Design the link between a robot's forearm roll gear and the servo that bends its wrist.

Datum: roll axis is z, with z = 0 on the gear's top face. The gear has a 21 mm recess 1.7 mm deep, four M2.5 threads on a 25.5 mm circle at 45°, and a 2.5 mm dowel at x = 12.75 that stands 2 mm proud. A fixed cover round it reaches z = 1.8, with a 30.8 mm hole.

The link also holds the upper bearing of the roll axis, a 6801 (12 x 21 x 5), with its top face at z = 8.55. A screw and washer clamp the inner ring from above, onto the 14.6 mm nose of a spacer 18.6 mm across that comes up through the link.

The servo's foot stands at z = 8.55. Its two lug faces are 34 mm apart along x, with M2.5 fixings at y = ±11, z = 11.35. Between the lugs its case starts 5.8 mm higher.

Stalled, the wrist puts 24 N m about x on the link. It should show the roll zero, against a rib on the cover's +x side. Yearly need: 100.

Gear, bearing and servo must share one axis, so I mill the link from a single 6061 flat bar: channel side, spigot side, then each ear.

Below, a 20.96 mm spigot centres it in the gear, and a slot for the dowel sets its angle. The hub is 29.8 mm across, to turn inside the cover's hole. The wider part starts at z = 2.6, 0.8 mm above the cover.

The bearing seat opens upward in the channel floor. The four gear screws go down through that floor, and their heads fit under the servo's case.

The channel is 34.2 mm wide with a chamfered mouth, so the servo drops in and stands on the floor with its holes in line. The ears are 2.9 mm thick. A stalled wrist loads each of the four ear screws with 24,000 / (2 x 22) = 545 N, or 75 MPa on the hole. A groove down the +x ear, on the rib's side, is the zero mark.

CAD program (CadQuery, mm):

```python
"""Forearm fork. The gear's top face, the brief's z = 0, lies at z = FORK_AT = 22.4 here."""

import cadquery as cq

FOREARM = 224.05
CLEAR = {2.5: 2.7, 3: 3.4, 4: 4.5}
LEAD_IN, WIDE_LEAD_IN = 0.3, 0.8
MARK_W = 1.2
SERVO_FOOT = -48.1
LUG_Z = 17
FOOT_X = 11
FOOT_Y = -45.3
FOOT_LUGS = [(s * FOOT_X, FOOT_Y) for s in (-1, 1)]
MODULE = 0.8
PINION_TEETH = 16
RATIO = {"base": 4, "shoulder": 7, "elbow": 7, "forearm roll": 3, "wrist pitch": 4, "tool roll": 1}
TEETH = {axis: PINION_TEETH * ratio for axis, ratio in RATIO.items()}
CENTRES = {axis: MODULE * (PINION_TEETH + teeth) / 2 for axis, teeth in TEETH.items()}
SPIGOT_PLAY = 0.04
ROLL_DOWEL = (2.5, 6)
DOWEL_OUT = 2
DOWEL_ROOM = 0.2
DOWEL_PLAY = 0.02
DOWEL_FLOAT = 0.2
BEARINGS = {"606": (6, 17, 6), "F696": (6, 15, 5), "6801": (12, 21, 5), "6001": (12, 28, 8), "6701": (12, 18, 4), "6700": (10, 15, 3)}
SEATS = {size: outside - (0.015 if outside > 18 else 0.01) for size, (_, outside, _) in BEARINGS.items()}  # N7 housings
FORK_PLAY = 0.2
ELBOW_REACH = 79
J4_LUG_AT = ELBOW_REACH + 2 * LUG_Z
FORK_AT, FORK_BASE_AT = 22.4, 25
WRIST_SERVO_AT = FOREARM - CENTRES["wrist pitch"] - J4_LUG_AT
FORK_FLOOR = WRIST_SERVO_AT + SERVO_FOOT  # the servo stands on it with its holes in line
FORK_BASE_W, FORK_W, FORK_EAR_T, FORK_FLARE_AT, FORK_EAR_TOP, FORK_R = 30, 37, 3, 33, 37, 2
ROLL_HUB_D, FORK_PCD, ROLL_RELIEF_D, FORK_SPIGOT_D, FORK_SPIGOT_H = 29.8, 25.5, 19, 21, 1.5


def level(z):
    return cq.Workplane("XY", origin=(0, 0, z))


def shifted(points, dy):
    return [(x, y + dy) for x, y in points]


FORK_DOWEL = (FORK_PCD / 2, 0)
FORK_GAP = 2 * LUG_Z + FORK_PLAY


def fork_channel(floor, top, length):
    """The channel for a servo's lugs, with a lead-in at each ear."""
    half = [(FORK_GAP / 2, floor), (FORK_GAP / 2, top - WIDE_LEAD_IN), (FORK_GAP / 2 + WIDE_LEAD_IN, top)]
    return cq.Workplane("XZ").polyline(half + [(-x, z) for x, z in half[::-1]]).close().extrude(length / 2, both=True)


FORK_SIDE_HOLES = shifted(FOOT_LUGS, WRIST_SERVO_AT)  # y, z
FORK_L = 2 * (LUG_Z + FORK_EAR_T)


def fork_ears():
    """The ears as seen along the wrist axis: y across, z up."""
    half = [(FORK_BASE_W / 2, FORK_BASE_AT), (FORK_W / 2, FORK_FLARE_AT), (FORK_W / 2, FORK_EAR_TOP)]
    return (
        cq.Workplane("YZ")
        .polyline(half + [(-y, z) for y, z in half[::-1]])
        .close()
        .extrude(FORK_L / 2, both=True)
        .edges("|X and >Z")
        .fillet(FORK_R)
    )


def bearing_bore(seat_d, seat_w):
    """The relief, the bearing's seat above it and the lead-in at its mouth."""
    return (
        cq.Workplane("XZ")
        .polyline([
            (0, FORK_AT - FORK_SPIGOT_H),
            (ROLL_RELIEF_D / 2, FORK_AT - FORK_SPIGOT_H),
            (ROLL_RELIEF_D / 2, FORK_FLOOR - seat_w),
            (seat_d / 2, FORK_FLOOR - seat_w),
            (seat_d / 2, FORK_FLOOR - LEAD_IN),
            (seat_d / 2 + LEAD_IN, FORK_FLOOR),
            (0, FORK_FLOOR),
        ])
        .close()
        .revolve(360, (0, 0, 0), (0, 1, 0))
    )


seat_d, seat_w = SEATS["6801"], BEARINGS["6801"][2]

hub = level(FORK_AT).circle(ROLL_HUB_D / 2).extrude(FORK_BASE_AT - FORK_AT)
spigot = (
    level(FORK_AT)
    .circle((FORK_SPIGOT_D - SPIGOT_PLAY) / 2)
    .extrude(-FORK_SPIGOT_H)
    .edges("<Z")
    .chamfer(LEAD_IN)
)
screw_holes = (
    level(FORK_AT)
    .polarArray(FORK_PCD / 2, 45, 360, 4)
    .circle(CLEAR[2.5] / 2)
    .extrude(FORK_FLOOR - FORK_AT)
)
# Room for the dowel's end. It is free toward the axis, since the spigot centres.
dowel_w = ROLL_DOWEL[0] + DOWEL_PLAY
dowel_slot = (
    level(FORK_AT)
    .center(*FORK_DOWEL)
    .slot2D(dowel_w + DOWEL_FLOAT, dowel_w)
    .extrude(DOWEL_OUT + DOWEL_ROOM)
)
side_holes = (
    cq.Workplane("YZ")
    .pushPoints(FORK_SIDE_HOLES)
    .circle(CLEAR[2.5] / 2)
    .extrude(FORK_L / 2, both=True)
)
# A V groove down the outside of one ear
zero_mark = (
    level(FORK_BASE_AT)
    .center(FORK_L / 2, 0)
    .polygon(4, MARK_W)
    .extrude(FORK_EAR_TOP - FORK_BASE_AT)
)

fork = (
    hub.union(spigot)
    .union(fork_ears())
    .cut(fork_channel(FORK_FLOOR, FORK_EAR_TOP, FORK_W + 2))
    .cut(bearing_bore(seat_d, seat_w))
    .cut(screw_holes)
    .cut(dowel_slot)
    .cut(side_holes)
    .cut(zero_mark)
)

result = fork
```
